Please design the clockwise propeller (seen from above) of a 30 g quadcopter with four rotors. Each aircraft has two, so we need 400,000 a year, plus spares.

Heights are from the top face of the motor can, on the rotor's axis:
- Shaft: 0.8 mm across, standing 4.5 mm out.
- Motor bush round it: 2.2 mm across, 0.5 mm high.
- Hooks that hold the motor: 2.65 mm or more from the axis, 1.25 mm high.
- The body's dome: under the disc from 18 mm radius outward, up to 2 mm high.
- Next rotor's axis: 54.7 mm away, with the same disc.

The motor turns it at 32,000 rpm with 0.45 mN m, and 0.9 at peak. In hover each propeller lifts a quarter of the weight. Blades hit walls and furniture. The customer must be able to pull a broken one off and press on a new one by hand.

Blades that hit furniture should bend and spring back, so the material is polypropylene, injection moulded in one piece. Between the blades the hub widens upward to the cap's rim, and the lower half of the mould forms it. Above the blades that shape would catch the upper half by up to 0.13 mm, so the hub has a thicker wall there, which widens downward from 2.0 mm radius at the cap's rim to 2.05 at the blade.

The hub presses straight onto the shaft. Three ribs in its bore leave 0.7 mm for the 0.8 mm shaft, which grips yet can be pulled off by hand. The shaft bottoms after 3.1 mm, which sets the hub 1.4 mm above the can and 0.9 mm clear of the bush.

The two anticlockwise rotors take the mirror image of this propeller on the same shaft. A wrong one pushes its corner down, and the aircraft tips over at take-off. To tell the two kinds apart, this one has a raised A on top of each blade near the hub, 2 mm high and 0.1 mm proud, and the instructions must show which corners take it. A mirrored A is still an A, so the designer of the anticlockwise propeller is asked to put a B of the same size in its place. The letter is the same on both blades and equally far out, as one alone would put the propeller out of balance.

The disc is 42 mm across, so neighbours pass with 12.7 mm between them. The blades are up to 7.3 mm wide seen from above, and their pitch falls from about 25 degrees at 4 mm radius to 10 at 18 mm. Beyond 18 mm radius their underside stays more than 3 mm above the can, over 1 mm clear of the dome.

Measured along the axis, they are 0.9 mm thick at the root and 0.75 at the tip, with 0.25 mm edges. Square to the slanting root that is 0.78 mm. Tip speed is 70 m/s, so spinning alone would pull the root of an even blade with 900 x 70² / 2 = 2.2 MPa. This one is wider further out and sees about 3 MPa, which is still little.

CAD program (build123d, mm):

```python
"""Propeller CW. Its heights count from the hub's lower face, 1.4 mm above the motor can; MOTOR_Z and PROP_Z count from the aircraft's feet."""

import functools
import math
from build123d import *

DRAFT = 1.0
MOTOR_Z = 24.2
SHAFT_D = 0.8
SHAFT_OUT = 4.5
PROP_Z, PROP_R, PROP_HUB_H, PROP_DIMPLE_D = 25.6, 21.0, 5.3, 0.8
PROP_SEAT, PROP_WEB, PROP_GRIP = MOTOR_Z + SHAFT_OUT - PROP_Z, 0.8, 0.1  # the shaft bottoms in a ribbed bore
PROP_HUB_R, PROP_CAP_R, PROP_CAP_Z, PROP_TOP_R = 1.8, 1.95, 3.7, 1.2
PROP_WALL_R = 2.05  # foot of the hub's wall above each blade
PROP_WALL = [(-1.6, 3.1), (1.6, 1.1), (1.8, 4.0), (-1.8, 4.0)]  # its (y, z) corners: the lower two lie level with the blade's edges, and the sides lean for the mould
LETTER_X, LETTER_H = 4.0, 0.1  # foot of the letter from the axis, and how far it stands proud
LETTER_A = [(0, -0.85), (2, -0.2), (2, 0.2), (0, 0.85), (0, 0.55), (0.5, 0.39), (0.5, -0.39), (0, -0.55)]  # its top points to the blade's tip
LETTER_EYE = [(0.8, -0.29), (1.7, 0), (0.8, 0.29)]
BLADE_ROOT_T, BLADE_TIP_T, BLADE_EDGE_T = 0.9, 0.75, 0.25
BLADE = [  # radius, leading edge (y, z), trailing edge (y, z); y counts forward, which is -y on the blade along +x, and BLADE_LIFT is added to z
    (0.6, 1.3, 2.7, -1.3, 0.9), (2.2, 1.8, 2.8, -1.9, 0.8), (4.0, 2.3, 2.9, -2.5, 0.7), (6.5, 2.9, 3.0, -3.2, 0.7),
    (9.0, 3.3, 3.0, -3.6, 0.8), (11.5, 3.5, 3.0, -3.8, 1.0), (14.0, 3.5, 3.0, -3.8, 1.2), (16.0, 3.3, 2.9, -3.6, 1.4),
    (17.8, 2.9, 2.8, -3.2, 1.7), (19.2, 2.3, 2.7, -2.6, 1.9), (20.1, 1.7, 2.6, -1.9, 2.1), (20.7, 1.0, 2.5, -1.2, 2.25),
    (PROP_R, 0.4, 2.45, -0.5, 2.35)]
BLADE_CAMBER = 0.04
BLADE_LIFT = 0.3
AIRFOIL = [(0, 0), (0.12, 0.7), (0.3, 0.98), (0.55, 1), (0.8, 0.98), (0.93, 0.7), (1, 0)]  # shares of the chord from the trailing edge, and of the thickness
UP = (Align.CENTER, Align.CENTER, Align.MIN)


def lean(height, angle=DRAFT):
    return height * math.tan(math.radians(angle))


def turned(points, start=0, end=360):
    """A ring or sector about z, from its section as (r, z) corners."""
    with BuildPart() as ring:
        with BuildSketch(Plane.XZ.rotated((0, 0, start))):
            Polygon(*points, align=None)
        revolve(axis=Axis.Z, revolution_arc=end - start)
    return ring.part


def post(d, z0, z1, draft=DRAFT):
    """A round post or core pin, d across at z0, which narrows by the draft toward z1."""
    return turned([(0, z0), (d / 2, z0), (d / 2 - lean(abs(z1 - z0), draft), z1), (0, z1)])


def ribbed_hole(d, grip, rib_d):
    """A hole that clears a pin of d, with three crush ribs that grip it."""
    with BuildSketch() as hole:
        Circle(d / 2 + 0.05)
        with PolarLocations((d - grip + rib_d) / 2, 3):
            Circle(rib_d / 2, mode=Mode.SUBTRACT)
    return hole.sketch


def camber_line(row, share):
    """A point (y, z) of a blade's mean line, from its trailing (0) to its leading (1) edge."""
    _, lead_y, lead_z, trail_y, trail_z = row
    chord = lead_y - trail_y
    return -trail_y - chord * share, BLADE_LIFT + trail_z + (lead_z - trail_z) * share + 4 * BLADE_CAMBER * chord * share * (1 - share)


def blade():
    """A cambered airfoil that thins toward the tip and toward both edges."""
    with BuildPart() as wing:
        for row in BLADE:
            thickest = BLADE_ROOT_T + (BLADE_TIP_T - BLADE_ROOT_T) * row[0] / PROP_R
            skin = lambda side: [Vector(camber_line(row, share)) + (0, side * (BLADE_EDGE_T + (thickest - BLADE_EDGE_T) * full) / 2) for share, full in AIRFOIL]
            with BuildSketch(Plane.YZ.offset(row[0])):
                with BuildLine():
                    upper, lower = [Edge.make_spline(skin(side), parameters=[share for share, _ in AIRFOIL]) for side in (1, -1)]
                    add([upper, lower])
                    Line(upper @ 0, lower @ 0)
                    Line(upper @ 1, lower @ 1)
                make_face()
        loft()
    return wing.part


def hub_wall():
    """The hub's wall above a blade, which widens downward to free the upper mould half."""
    with BuildPart() as wall:
        with BuildSketch(Plane.YZ.offset(0.3)):
            Polygon(*PROP_WALL, align=None)
        extrude(amount=2)
        add(post(2 * PROP_WALL_R, 1, PROP_CAP_Z + 0.1), mode=Mode.INTERSECT)
    return wall.part


def letter():
    """The A on top of a blade; its face follows the blade's. The anticlockwise propeller needs a B, not this one mirrored."""
    with BuildPart() as raised:
        with BuildSketch():
            with Locations((LETTER_X, 0)):
                Polygon(*LETTER_A, align=None)
                Polygon(*LETTER_EYE, align=None, mode=Mode.SUBTRACT)
        extrude(amount=PROP_HUB_H)
        with Locations((0, 0, LETTER_H)):
            add(blade(), mode=Mode.INTERSECT)
    return raised.part


@functools.cache
def make_propeller_cw():
    """Two blades on a hub; it lifts when it turns clockwise, seen from above."""
    with BuildPart() as prop:
        with BuildSketch(Plane.XZ):
            with BuildLine():
                Polyline((PROP_TOP_R, PROP_HUB_H), (0, PROP_HUB_H), (0, 0), (PROP_HUB_R, 0), (PROP_HUB_R + 0.05, PROP_CAP_Z - 0.3), (PROP_CAP_R, PROP_CAP_Z))
                RadiusArc((PROP_CAP_R, PROP_CAP_Z), (PROP_TOP_R, PROP_HUB_H), -2.2)
            make_face()
        revolve(axis=Axis.Z)
        with PolarLocations(0, 2):
            add(blade())
            add(hub_wall())
            add(letter())
        extrude(ribbed_hole(SHAFT_D, PROP_GRIP, 0.4), amount=PROP_SEAT, mode=Mode.SUBTRACT)
        Cone(SHAFT_D / 2 + 0.3, SHAFT_D / 2 - 0.1, 0.4, align=UP, mode=Mode.SUBTRACT)
        add(post(PROP_DIMPLE_D, PROP_HUB_H, PROP_SEAT + PROP_WEB), mode=Mode.SUBTRACT)
    return prop.part


result = make_propeller_cw()
```
